Left handle head of a two-handed bolt cutter. It joins a tube handle to the left jaw's tail and to the right handle's head. Yearly need: 10,000.

Datum: the centre bolt's axis, +y towards the jaws, left is −x.
- Centre bolt at (0, 0) and tail bolt at (−42, 12.5). Both have 12.85 mm shanks, 32.3 mm from head to washer, and the washers must not pinch.
- On the centre bolt turns the other head's eye, 16 mm thick, 14.5 mm radius. On the tail bolt turns the jaw's eye, 16 mm thick, 15 mm radius.
- The handle tube's mouth is at (−44.5, −87.5), its axis leaning 4.7° outward going down. Its bore is oval, 30 × 19 mm, wide way in the handles' plane. It is driven on, then dimpled 2.5 mm deep from the rear, 24 and 55 mm from the mouth.
- When shut, it stops against the other head on a line through the centre bolt, 1.4° left of straight down, between 62 and 75 mm from the axis.
- Loads: 20 kN at the tail bolt; 1060 N across the tube, 708 mm from its mouth.
- Outdoor use.

The worst place is where the head enters the tube. There 1060 N × 708 mm acts on a solid 30 × 19 mm oval with a modulus of 1980 mm³: 380 MPa. I forge C45 and quench and temper it to 30 HRC, with a yield of about 720 MPa, then paint it. The tang is 80 mm long with a 2.5 mm root radius, and has two hollows for the dimples to lock into.

Both eyes are 16 mm thick, so one slot 16.3 mm wide takes them both. Its floor is a straight slope that clears both eyes, so a side cutter can run right through. The bosses are 32 mm thick, 0.3 mm less than the bolts' grip, which leaves cheeks of 7.85 mm each side.

Below the bosses the body is 28 mm thick, thinning to the tube's 25 mm. A deep recess in each face, open on the inner side, leaves a web of about 10 mm beside an outer rim, which saves weight. The stop is a lug on the inner side whose face points at the centre bolt, so it meets its partner along its length. The 5° forging draft leaves a low ridge at mid-thickness, and the lug touches there, not over its full 10 mm.

CAD program (CadQuery, mm):

```python
"""Fork head."""

import cadquery as cq
from math import atan2, degrees, radians, tan

TAIL_X = 42
TOGGLE = 12.5  # centre bolt below the tail bolts
SPLAY = 4.7  # outward lean of the tang and the tube on it
LUG_ANGLE = 1.4  # what each handle has left to close
MOUTH = (44.5, -87.5)  # where the right tube begins, from the centre bolt
DRAFT, EDGE_R, BLEND_R = 5, 1.5, 2
PIVOT_BORE = 13
SLOT_W = 16.3
BOSS_T = 32
PANEL_DRAFT = 15
OVAL_W = 36
OVAL_T = 25
TUBE_WALL = 3
SHOULDER_DRAFT = 3.5  # opens the seam between the tube and its head
ROOT_R = 2.5  # of the tang, and inside the tube's mouth, which is driven home on the shoulder
TANG_L, TANG_LEAD, TANG_DRAFT = 80, (3, 10), 7
DIMPLES, DIMPLE_R, DIMPLE_DEPTH = (24, 55), 8, 2.5  # in the rear of each tube
LEFT_SOCKET = cq.Location((-MOUTH[0], MOUTH[1], 0), (0, 0, 1), -SPLAY)


def at(frame, x, y):
    """A point of a turned frame, in the piece's own plan."""
    return (frame * cq.Location((x, y, 0))).toTuple()[0][:2]


WEB_T = 10
FORK_T = 28
LUG = [(y * tan(radians(LUG_ANGLE)), -y, 2.5) for y in (62.5, 75)]  # its face points at the centre bolt
THROAT = (25, -76, 11)  # under each lug
FORK_HOLES, BOSS_R = [(0, 0), (-TAIL_X, TOGGLE)], 15
FORK_OUTLINE = [(-53, TOGGLE, 0), (-54.5, -42, 300), (*at(LEFT_SOCKET, -OVAL_W / 2, -2), 0), (*at(LEFT_SOCKET, OVAL_W / 2, -2), 0),
                *((-x, y, r) for x, y, r in (THROAT, *LUG[::-1])),
                (-23.5, -62, 12), (-11, -19, 20), (0, -8, 0), (0, 8, 0), (-21, 8, 14), (-TAIL_X, TOGGLE + 8, 0)]
FORK_SLOPE = (-30, MOUTH[1] - 5)  # between these the rim thins to the tube
LUG_RELIEF = (-28, -80, 10.5)  # low corner of a block over the lug, well within the recess
FORK_RECESS = [(-53, -80), (10, -84.5), (10, -19.5), (-45, -17)]
RECESS_MOUTH = [(-35, -110), (10, -110), (10, -53), (-29, -53)]  # runs the recess out beside the tube
RECESS_SLOPE, RECESS_R = 42, 3
FIELD_AT, FIELD_W, FIELD_L, FIELD_DEPTH = (-30, -48), 13, 30, 0.3  # shallow field on the recess's floor
FORK_FACET = (LEFT_SOCKET * cq.Location((-OVAL_W / 2, 0, 6))
              * cq.Location((0, 0, 0), (1, 0, 0), 13)
              * cq.Location((0, 0, 0), (0, 1, 0), -48))  # eases the rim's corner into the oval
SLOT_FLOOR = [(-62, -0.5), (18, -22.5)]


def rounded(corners):
    """A closed wire through corners (x, y, radius), given counter-clockwise."""
    outline = cq.Wire.makePolygon([cq.Vector(x, y, 0) for x, y, _ in corners], close=True)
    face = cq.Face.makeFromWires(outline)
    for x, y, r in corners:
        if r:
            corner = min(face.Vertices(), key=lambda v: (v.Center() - cq.Vector(x, y, 0)).Length)
            face = face.fillet2D(r, [corner])
    return face.outerWire()


def beyond(frame):
    """A block that fills the space on the +Z side of a turned frame."""
    return cq.Workplane(cq.Plane(frame)).rect(500, 500).extrude(250)


def seam(body, first, second):
    """The edges of body along which the surfaces of two solids cross."""
    shells = [solid.val().Shells()[0] for solid in (first, second)]

    def on_both(edge):
        middle = cq.Vertex.makeVertex(*edge.positionAt(0.5).toTuple())
        return all(middle.distance(shell) < 1e-3 for shell in shells)

    return body.edges().filter(on_both)


def with_tang(half, socket):
    """A whole handle head from its front half: trimmed at the shoulder, with the spigot that takes the tube."""
    width, thickness = OVAL_W - 2 * TUBE_WALL, OVAL_T - 2 * TUBE_WALL  # fills the oval
    tang = (
        cq.Workplane("XY", origin=(0, 0, -ROOT_R))
        .slot2D(width, thickness)
        .extrude(TANG_L + ROOT_R - TANG_LEAD[1])
        .union(
            cq.Workplane("XY", origin=(0, 0, TANG_L - TANG_LEAD[1]))
            .slot2D(width, thickness)
            .extrude(TANG_LEAD[1], taper=degrees(atan2(*TANG_LEAD)))
        )
        .rotate((0, 0, 0), (1, 0, 0), 90)
    )
    for side in (1, -1):
        tang = tang.cut(beyond(cq.Location((0, -TANG_L, 0), (1, 0, 0), 90 + side * TANG_DRAFT)))
    # punches that dimple the tube on its rear
    punches = (
        cq.Workplane("XY", origin=(0, 0, -(OVAL_T / 2 + DIMPLE_R - DIMPLE_DEPTH)))
        .pushPoints([(0, -y) for y in DIMPLES])
        .sphere(DIMPLE_R + TUBE_WALL)
    )
    tang = cq.Workplane(obj=tang.cut(punches).val().moved(socket))

    shoulder = socket * cq.Location((0, 0, 0), (1, 0, 0), 90 - SHOULDER_DRAFT)
    body = half.cut(beyond(shoulder)).mirror("XY", union=True)
    return seam(body.union(tang), body, tang).fillet(ROOT_R)


def fork_forging():
    half = cq.Workplane(obj=rounded(FORK_OUTLINE)).toPending().extrude(FORK_T / 2, taper=DRAFT)
    thick, thin = FORK_SLOPE
    slope = (
        cq.Workplane("YZ")
        .polyline([(thick, FORK_T / 2), (thin, FORK_T / 2), (thin, OVAL_T / 2)])
        .close()
        .extrude(2 * TAIL_X, both=True)
    )
    relief = cq.Workplane("XY", origin=LUG_RELIEF).box(40, 35, 5, centered=False)
    half = half.cut(slope).cut(relief)

    def on_rim(edge):
        centre = edge.Center()
        return abs(centre.y - thick) > 0.01 and (centre.x < -30 or centre.y > -44)

    half = half.faces().filter(lambda face: face.normalAt().z > 0.9).edges().filter(on_rim).fillet(BLEND_R)

    top = FORK_T / 2 + 0.1
    pocket, mouth = (
        cq.Workplane("XY", origin=(0, 0, top)).polyline(plan).close().extrude(WEB_T / 2 - top, taper=RECESS_SLOPE)
        for plan in (FORK_RECESS, RECESS_MOUTH)
    )
    recess = pocket.union(mouth).edges("not(>Z)").fillet(RECESS_R)
    half = seam(half.cut(recess), half, recess).fillet(1)

    field = (
        cq.Workplane("XY", origin=(*FIELD_AT, WEB_T / 2))
        .transformed(rotate=(0, 0, -SPLAY))
        .placeSketch(cq.Sketch().rect(FIELD_W, FIELD_L).vertices().fillet(BLEND_R))
        .extrude(-FIELD_DEPTH, taper=PANEL_DRAFT)
    )
    bosses = (
        cq.Workplane("XY")
        .pushPoints(FORK_HOLES)
        .circle(BOSS_R)
        .extrude(BOSS_T / 2, taper=DRAFT)
        .edges(">Z")
        .fillet(EDGE_R)
    )
    half = half.cut(field).cut(beyond(FORK_FACET)).union(bosses)
    return with_tang(half, LEFT_SOCKET)


slot = (
    cq.Workplane("XY")
    .polyline([*SLOT_FLOOR, (SLOT_FLOOR[1][0], 40), (SLOT_FLOOR[0][0], 40)])
    .close()
    .extrude(SLOT_W / 2, both=True)
)
bores = cq.Workplane("XY").pushPoints(FORK_HOLES).circle(PIVOT_BORE / 2).extrude(BOSS_T, both=True)

result = fork_forging().cut(slot).cut(bores)
```
